- Where three thin signal wires enter a cast sensor cover, this piece keeps out water and oil, -40 to +100 °C.
- The port is a round bore, 8.2 mm across at its inner end, widening outward by 0.7° a side. It ends at a lip with a 5.6 mm opening.
- Wires: 1.6 mm across, evenly spaced on a 2.5 mm circle about the bore's axis.
- A clipped conduit, 8 mm across, ends 3.85 mm outside the lip and stays there.
- The wires are threaded through on the bench, and the lead is then pushed in from outside.
- Yearly need: 20,000.

Lip and conduit already stand at both ends, so a plain plug, 3.85 mm long, is trapped between them and needs neither flange nor groove.

It is 8.9 mm across. The bore widens outward from 8.2 to about 8.3 mm, so the squeeze falls from 0.35 to 0.30 mm on the radius and still seals at the outer end. A 0.7 mm chamfer at the inner end starts it in the bore.

The wires set the rest. Each has its own 1.3 mm hole, 0.3 mm smaller than the wire, and nearly 0.9 mm of rubber stands between the holes. On their 2.5 mm circle the wires pass the lip's opening without touching it.

I press it in a low-temperature grade of nitrile rubber, which stands oil and +100 °C and still springs back at -40 °C; common grades stiffen from about -30 °C. The mould parts at the outer face, so any flash lies against the conduit and not on the seal.

CAD program (CadQuery, mm):

```python
"""Sensor grommet. A plug for the cover's port, between its lip at z = 0 and the conduit's end. It seals on the three wires."""

import math
import cadquery as cq

PIVOT = (49, -26)
PORT_Z = -23.5
PORT_D = 8.2
PORT_LIP = 1.3
PORT_Y = (-30, -16.5)
SENSOR_CLIP_Y = -25.7
CONDUIT_PITCH = 2.7
CLIP_REACH = 1.5 * CONDUIT_PITCH
GROMMET_SQUEEZE = 0.35
SENSOR_WIRE_HOLE_D = 1.3
SENSOR_WIRE_R = 1.25
SENSOR_WIRES = [(SENSOR_WIRE_R * math.cos(math.radians(a)), SENSOR_WIRE_R * math.sin(math.radians(a))) for a in (-30, 90, 210)]
SENSOR_WAY = [(PIVOT[0], SENSOR_CLIP_Y + CLIP_REACH, PORT_Z), (PIVOT[0], -44, PORT_Z), (56.5, -62, -33.5), (79.5, -89, -58.5), (84, -97, -76)]


outer, end = PORT_D / 2 + GROMMET_SQUEEZE, PORT_Y[1] - PORT_LIP - SENSOR_WAY[0][1]
grommet = (
    cq.Workplane("XY")
    .circle(outer)
    .extrude(end)
    .faces("<Z")
    .chamfer(0.7)
    .faces(">Z")
    .workplane(origin=(0, 0, 0))
    .pushPoints(SENSOR_WIRES)
    .hole(SENSOR_WIRE_HOLE_D)
)

result = grommet
```
